The enclosure of a cabinet-mounted servo drive, which goes over a finished chassis from the front. The datum is the front lower left corner: x right, y back, z up.

- Chassis: back plate 52.2 mm wide, from y 178 to 183, with two barbs on each side at z 37 and 153. Its parts reach x 51.7. On the left, a supply module reaches x 0.8 at y 145 to 173, z 108 to 135.
- Heat sink plate: x 28.6 to 32.6, z 2.5 to 187.5, from y 17.5 back. Its upright fins, from y 111 to 172, guide the fan's air.
- Display board: front face at y 11, with 2.4 mm holes for locating pins at (x, z) (8, 164) and (39, 179).
- Front connectors, centred at (x, z): D-sub (12.7, 129.5), posts 47.04 mm apart; IEEE 1394 (13.3, 90.7); 75 mm terminal header (15, 42.5); lamp (5.5, 50.6).
- Display 24 x 8.6 mm at (21.6, 179.8); five 4 mm keys at z 170.5, 5.8 mm apart. A hinged cover lies over both, flush with the front, pivoting at y 11, z 187.
- A 60 mm fan at y 145, z 95 draws from the right and blows out at top and bottom; its free area is 2,080 mm².
- Live parts inside: IP20, flame-retardant.
- Within 65 x 240 x 210 mm.
- 20,000 a year.

One open-backed shell can slide over the chassis and cover five sides at once. At 20,000 a year it is moulded in PC-ABS V0, which insulates and resists flame.

Most walls are 2 mm. A draft of 0.6 degrees lets the deep core out, and widens the case from 53 mm in front to 56.8 mm at the rear. Slides form the vents in the sides.

Four tabs, 12 mm wide between slits, snap over the barbs. Each bends 0.8 mm about 10.8 mm from its root, a strain of 1.5 x 2 x 0.8 / 10.8² = 2%, which is acceptable for a case that is seldom removed.

The fan draws through three rings of slots no wider than 5 mm. Top and bottom each have 19 slots of 15 x 4 mm on the fan's side. The fins lead the fan's air to nine of them at each end, together about 1,080 mm². That is half the fan's own area, but twice the 540 mm² or so that the fins leave open in the 6.2 mm gap between fan and plate, so the slots are not the narrowest place.

The display panel lies 4 mm back, so the hinged cover closes flush. A small nib at its right edge latches that cover.

The part in FreeCAD (millimetres):

```python
"""Drive case."""

import math

import FreeCAD as App
import Part
from FreeCAD import Vector

CASE_W, CASE_H, CASE_D, CASE_WALL, CASE_DRAFT, CASE_CHAMFER, CASE_R = 53, 190, 180, 2, 0.6, 2.5, 1.3
CASE_INNER_R = CASE_WALL / 2
VENT, VENT_ROWS, VENT_PITCH_Z, VENT_PITCH_Y = (2.2, 10), 9, 16.3, 8.6
LEFT_VENTS = ((26.5, 2), (123, 5))  # first column, number of columns
RIGHT_VENTS, GRILLE_RINGS, GRILLE_SPOKE = ((44, 5),), ((11, 16), (17.5, 22.5), (24, 28.5)), 2
END_VENT, END_VENT_X, END_VENT_Y, END_VENT_PITCH, END_VENT_COUNT = (15, 4), (11.5, 41.5), 42, 7, 19
SNAP_W, SNAP_SPAN, SNAP_OUT, SNAP_SLIT, SNAP_WINDOW = 12, 116, 3, 10, (4, 7)
STRIP_X, STRIP_GROOVE, STRIP_GROOVES, STRIP_PITCH = 47.4, (0.8, 0.6), 5, 5.1
PANEL_Y, PANEL_Z, FLAP_T, FLAP_PLAY, SKIRT_Y, SKIRT_Z = 4, 159.5, 1.6, 0.2, 7.5, 165
PIVOT_Y, PIVOT_R, ARM_RECESS_Y, ARM_SLOT_W = 11, 3, 17, 4
PIVOT_PIN_D = 2.4
CATCH = 0.3
CATCH_RAMP = 25
CATCH_Y = 2.1
CATCH_Z = (161, 165)
PIVOT_Z = CASE_H - PIVOT_R
FLAP_DRAFT = 0.52
DISPLAY, DISPLAY_AT = (24, 8.6, 6.5), (21.6, 179.8)  # behind the tinted cover
KEYS = 5
KEY_PITCH = 5.8
KEY_Z = 170.5
BUTTON_D = 4
DISPLAY_BOARD_Y = 11
DISPLAY_PINS = ((8, 164), (39, 179))
DISPLAY_PIN = (2.3, 5)
DISPLAY_BOSS_D = 3.8
DSUB_AT = (12.7, 129.5)
DSUB_POSTS = 47.04
CN2_Z, CN2, CN2_OPENING, CN2_EARS = 90.7, (7.6, 12.5, 16), (15.2, 10.6), (20.8, 5.8)  # IEEE 1394, six poles
HEADER_Z = 42.5
HEADER_PITCH = 7.5
HEADER_POLES = 10
HEADER_H = 9
HEADER_L, HEADER_LATCH, HEADER_LATCH_SPAN, HEADER_KEY = HEADER_PITCH * HEADER_POLES, (3.4, 1.4), 52.5, (30, 2)
LAMP_AT = (5.5, 50.6)
LAMP_WINDOW = (3.6, 1.8)
BOARD_X = 19.5
PLATE_X = 28.6
PLATE_T = 4
PLATE_FRONT = 17.5
FIN_X = PLATE_X + PLATE_T
FAN_AT = (145, 95)
FAN_W = 60
SUPPLY_AT = (159, 121.5)
SUPPLY_W = 27.4
SUPPLY_RELIEF = 0.7
FRONT = Vector(0, -1, 0)
REAR = Vector(0, 1, 0)
UP = Vector(0, 0, 1)
RIGHT = Vector(1, 0, 0)


def slope(degrees):
    return math.tan(math.radians(degrees))


def prism(points, way):
    """A closed outline extruded by a vector."""
    return Part.Face(Part.makePolygon(points + points[:1])).extrude(way)


def upright(points, bottom, top):
    """An outline in x and y, extruded between two heights."""
    return prism([Vector(x, y, bottom) for x, y in points], UP * (top - bottom))


def crosswise(points, start, end):
    """An outline in y and z, extruded between two values of x."""
    return prism([Vector(start, y, z) for y, z in points], RIGHT * (end - start))


def box(xs, ys, zs):
    """A box between two values of each coordinate."""
    return Part.makeBox(xs[1] - xs[0], ys[1] - ys[0], zs[1] - zs[0], Vector(xs[0], ys[0], zs[0]))


def rounded(block, axis, radius):
    """A box with its edges along an axis rounded."""
    edges = [e for e in block.Edges if abs(e.tangentAt(e.FirstParameter).dot(axis)) > 0.9]
    return block.makeFillet(radius, edges)


def drafted(xs, zs, y, length, heading, degrees):
    """A rectangle at depth y, extruded to the front or the rear with draft."""
    inset = length * slope(degrees)
    start = (y, xs, zs)
    end = (y + length * heading.y, (xs[0] + inset, xs[1] - inset), (zs[0] + inset, zs[1] - inset))
    (y1, x1, z1), (y2, x2, z2) = (start, end) if heading.y > 0 else (end, start)
    return Part.makeWedge(x1[0], y1, z1[0], z2[0], x2[0], x1[1], y2, z1[1], z2[1], x2[1])


def drafted_discs(places, d, y, length, degrees):
    """Discs at depth y, extruded to the rear with draft."""
    return [Part.makeCone(d / 2, d / 2 - length * slope(degrees), length, Vector(x, y, z), REAR) for x, z in places]


def about(middle, size):
    return middle - size / 2, middle + size / 2


def flare(y):
    """How far the case's sides, top and bottom stand out at this depth, by their draft."""
    return y * slope(CASE_DRAFT)


SNAP_ZS = about(CASE_H / 2, SNAP_SPAN)
SNAP_EDGE = CASE_D + 0.8  # the rear edge of the tabs' windows
KEY_XS = [DISPLAY_AT[0] + (k - (KEYS - 1) / 2) * KEY_PITCH for k in range(KEYS)]
FLAP_RIGHT = STRIP_X - FLAP_PLAY
ARM_SLOT_X = about(FLAP_RIGHT, ARM_SLOT_W)
RECESS_X = FLAP_T + FLAP_PLAY
ARM_FLOOR = PIVOT_Z - PIVOT_R - FLAP_PLAY
NIB_X = FLAP_RIGHT - CATCH - (PIVOT_Z - CATCH_Z[0]) * slope(FLAP_DRAFT)
HEADER_X = BOARD_X - HEADER_H / 2
CN2_X = BOARD_X - CN2[1] / 2


def case_block(inset, front, rear):
    out = flare(rear) - inset
    block = drafted((-out, CASE_W + out), (-out, CASE_H + out), rear, rear - front, FRONT, CASE_DRAFT)
    return block.makeFillet(CASE_INNER_R if inset else CASE_R, [e for e in block.Edges if e.BoundBox.YLength > 1])


def front_edges(block, front):
    return [e for e in block.Edges if abs(e.CenterOfMass.y - front) < 1e-3]


def case_room():
    """The inside of the case: it steps in behind the display panel and round the cover's arms."""
    far, top, step = 10, CASE_H + 10, PANEL_Z - CASE_WALL
    room = case_block(CASE_WALL, CASE_WALL, CASE_D + far)
    room = room.makeFillet(CASE_INNER_R, front_edges(room, CASE_WALL))
    steps = []
    for xs, zs, depth in (((-far, STRIP_X + CASE_WALL), (step, top), PANEL_Y),
                          ((-far, RECESS_X + CASE_WALL), (step + 0.3, top), SKIRT_Y),
                          ((-far, RECESS_X + CASE_WALL + 0.2), (ARM_FLOOR - CASE_WALL, top), ARM_RECESS_Y),
                          ((ARM_SLOT_X[0] - CASE_WALL, CASE_W + far), (ARM_FLOOR - CASE_WALL, top), ARM_RECESS_Y)):
        steps.append(drafted(xs, zs, 0, depth + CASE_WALL, REAR, CASE_DRAFT))
    steps.append(upright([(0, 0), (CASE_CHAMFER + 2.6, 0), (0, CASE_CHAMFER + 2.6)], -far, step + 1))
    for tool in steps:
        room = room.cut(tool)
    relief = drafted((CASE_WALL - flare(CASE_D + far) - SUPPLY_RELIEF, far), about(SUPPLY_AT[1], SUPPLY_W + 4),
                     CASE_D + far, CASE_D + far - SUPPLY_AT[0] + SUPPLY_W / 2 + 2, FRONT, CASE_DRAFT)
    room = room.fuse(relief).removeSplitter()
    posts = []
    for x in (PLATE_X - 1, FIN_X + 1):  # guides for the heat sink's front corners
        for z in (1, CASE_H - 1):
            posts.append(drafted(about(x, 1.7), about(z, 7), 0, PLATE_FRONT + 10, REAR, CASE_DRAFT))
    posts += drafted_discs(DISPLAY_PINS, DISPLAY_BOSS_D + 0.2, PANEL_Y + 1, DISPLAY_BOARD_Y - PANEL_Y - 1, 1)
    posts += drafted_discs(DISPLAY_PINS, DISPLAY_PIN[0], DISPLAY_BOARD_Y, DISPLAY_PIN[1], 6)
    for tool in posts:
        room = room.cut(tool)
    return room.removeSplitter()


def ramp(tip, foot, way):
    """One flank of the catch, in x and y: from its tip to its foot, toward the rear (way 1) or the front."""
    return [(tip, CATCH_Y), (foot, CATCH_Y + way * (foot - tip) / slope(CATCH_RAMP))]


def catch_window():
    """The finger of the core that reaches through the panel and forms the nib's back."""
    wall, behind = STRIP_X + 0.1, PANEL_Y + CASE_WALL + 1
    return upright([(NIB_X - 1, CATCH_Y), *ramp(NIB_X, wall, 1), (wall + 0.1, behind), (NIB_X - 1.3, behind)], *CATCH_Z)


def side_vents(groups, xs):
    vent = rounded(box(xs, about(0, VENT[0]), about(0, VENT[1])), RIGHT, 0.6)
    return [vent.translated(Vector(0, first + k * VENT_PITCH_Y, CASE_H / 2 + (row - (VENT_ROWS - 1) / 2) * VENT_PITCH_Z))
            for first, count in groups for k in range(count) for row in range(VENT_ROWS)]


def fan_grille(xs):
    centre, depth = Vector(xs[0], *FAN_AT), xs[1] - xs[0]
    spoke = box(xs, about(FAN_AT[0], FAN_W), about(FAN_AT[1], GRILLE_SPOKE))
    spokes = [spoke.rotated(centre, RIGHT, turn) for turn in (30, 90, 150)]
    grille = []
    for inner, outer in GRILLE_RINGS:
        ring = Part.makeCylinder(outer, depth, centre, RIGHT).cut(Part.makeCylinder(inner, depth, centre, RIGHT))
        grille.append(ring.cut(spokes))
    return grille


def lamp_window(depth):
    x, z = LAMP_AT
    r = LAMP_WINDOW[1] / 2
    low, high = about(z, LAMP_WINDOW[0] - LAMP_WINDOW[1])
    wire = Part.Wire([
        Part.Arc(Vector(x - r, 0, high), Vector(x, 0, high + r), Vector(x + r, 0, high)).toShape(),
        Part.LineSegment(Vector(x + r, 0, high), Vector(x + r, 0, low)).toShape(),
        Part.Arc(Vector(x + r, 0, low), Vector(x, 0, low - r), Vector(x - r, 0, low)).toShape(),
        Part.LineSegment(Vector(x - r, 0, low), Vector(x - r, 0, high)).toShape(),
    ])
    return Part.Face(wire).extrude(REAR * depth)


def front_openings():
    depth = CASE_WALL + 1
    ys = (0, depth)
    openings = [rounded(box(about(DSUB_AT[0], 11.6), ys, about(DSUB_AT[1], 42)), REAR, 3)]
    for z in about(DSUB_AT[1], DSUB_POSTS):
        openings.append(Part.makeCylinder(3.2, depth, Vector(DSUB_AT[0], 0, z), REAR))
    openings.append(box(about(CN2_X + 1, CN2_OPENING[0]), ys, about(CN2_Z, CN2_OPENING[1])))
    openings.append(box(about(HEADER_X, HEADER_H + 1.2), ys, about(HEADER_Z, HEADER_L + 1.2)))
    openings.append(box(about(HEADER_X - HEADER_H / 2, 2 * HEADER_KEY[1] + 1.2), ys, about(HEADER_Z, HEADER_KEY[0] + 1.2)))
    for z in about(HEADER_Z, HEADER_LATCH_SPAN):
        openings.append(box(about(HEADER_X + HEADER_H / 2, 2 * HEADER_LATCH[1] + 1.2), ys, about(z, HEADER_LATCH[0] + 1.2)))
    openings.append(lamp_window(depth))
    return openings


def make_drive_case():
    far, rear = 10, CASE_D + SNAP_OUT
    case = case_block(0, 0, rear)
    case = case.makeChamfer(0.9, front_edges(case, 0))
    case = case.cut(upright([(-1, -1), (CASE_CHAMFER + 1, -1), (-1, CASE_CHAMFER + 1)], -far, CASE_H + far))
    case = case.cut(case_room())

    # the rim, with four snap tabs
    xs = (-far, CASE_W + far)
    rim = box(xs, (CASE_D, rear + 1), (-far, CASE_H + far))
    rim = rim.cut([box(xs, (CASE_D, rear + 1), about(z, SNAP_W)) for z in SNAP_ZS])
    case = case.cut(rim)
    for z in SNAP_ZS:
        case = case.cut(box(xs, (SNAP_EDGE - SNAP_WINDOW[0], SNAP_EDGE), about(z, SNAP_WINDOW[1])))
        for slit in about(z, SNAP_W + 1.2):
            case = case.cut(box(xs, (CASE_D - SNAP_SLIT, rear), about(slit, 1.2)))

    case = case.cut(side_vents(LEFT_VENTS, (CASE_WALL + 0.5 - far, CASE_WALL + 0.5)))
    right = (CASE_W - CASE_WALL - 0.5, CASE_W - CASE_WALL - 0.5 + far)
    case = case.cut(side_vents(RIGHT_VENTS, right) + fan_grille(right))
    end_vent = rounded(box(about(0, END_VENT[0]), about(0, END_VENT[1]), (-far, CASE_H + far)), UP, 0.6)
    case = case.cut([end_vent.translated(Vector(x, END_VENT_Y + k * END_VENT_PITCH, 0))
                     for x in END_VENT_X for k in range(END_VENT_COUNT)])

    for opening in front_openings():
        case = case.cut(opening)
    case = case.cut(box(about(CN2_X + 1, CN2_EARS[0]), (0, 0.8), about(CN2_Z, CN2_EARS[1])))

    # the strip along the right edge
    groove_ys = (0, STRIP_GROOVE[1])
    grooves = [box((STRIP_X, STRIP_X + STRIP_GROOVE[0]), groove_ys, (-far, CASE_H + far))]
    for k in range(STRIP_GROOVES):
        grooves.append(box((STRIP_X + 1.6, CASE_W + 1), groove_ys, about(PANEL_Z + 0.6 + k * STRIP_PITCH, STRIP_GROOVE[0])))
    case = case.cut(grooves)

    # the recess that the display cover lies in
    case = case.cut(drafted((-far, STRIP_X + 0.1), (PANEL_Z - 0.1, CASE_H + far), -1, PANEL_Y + 1, REAR, 1))
    case = case.cut(crosswise([(PANEL_Y - 1, PIVOT_Z - 0.4), (PANEL_Y + 4, PIVOT_Z + 4.6), (PANEL_Y - 1, PIVOT_Z + 4.6)], -far, FLAP_RIGHT))
    case = case.cut(drafted(ARM_SLOT_X, (ARM_FLOOR - 0.2, CASE_H + far), -1, ARM_RECESS_Y + 1, REAR, CASE_DRAFT))
    case = case.cut(crosswise([(0, PANEL_Z), (SKIRT_Y - SKIRT_Z + PANEL_Z, PANEL_Z), (SKIRT_Y, SKIRT_Z), (SKIRT_Y, ARM_FLOOR),
                               (PIVOT_Y + 1.9, ARM_FLOOR), (ARM_RECESS_Y + 0.5, CASE_H + 1), (0, CASE_H + 1)], RECESS_X, RECESS_X - far))
    nib = upright([*ramp(NIB_X, STRIP_X + 0.1, -1), ramp(NIB_X, STRIP_X + 0.1, 1)[1]], *CATCH_Z)
    case = case.fuse(nib).removeSplitter()
    case = case.cut(catch_window())
    for start, end in ((0, RECESS_X + CASE_WALL + 1), (ARM_SLOT_X[0] - CASE_WALL - 1, CASE_W + 1)):  # the right eye's core pin comes through the side
        case = case.cut(Part.makeCylinder(PIVOT_PIN_D / 2 + 0.1, end - start, Vector(start, PIVOT_Y, PIVOT_Z), RIGHT))

    windows = [box(about(DISPLAY_AT[0], DISPLAY[0] + 0.6), (PANEL_Y, PANEL_Y + CASE_WALL), about(DISPLAY_AT[1], DISPLAY[1] + 0.6))]
    for x in KEY_XS:
        windows.append(Part.makeCylinder(BUTTON_D / 2 + 0.2, CASE_WALL, Vector(x, PANEL_Y, KEY_Z), REAR))
    return case.cut(windows).removeSplitter()


result = make_drive_case()
Part.show(result)
```
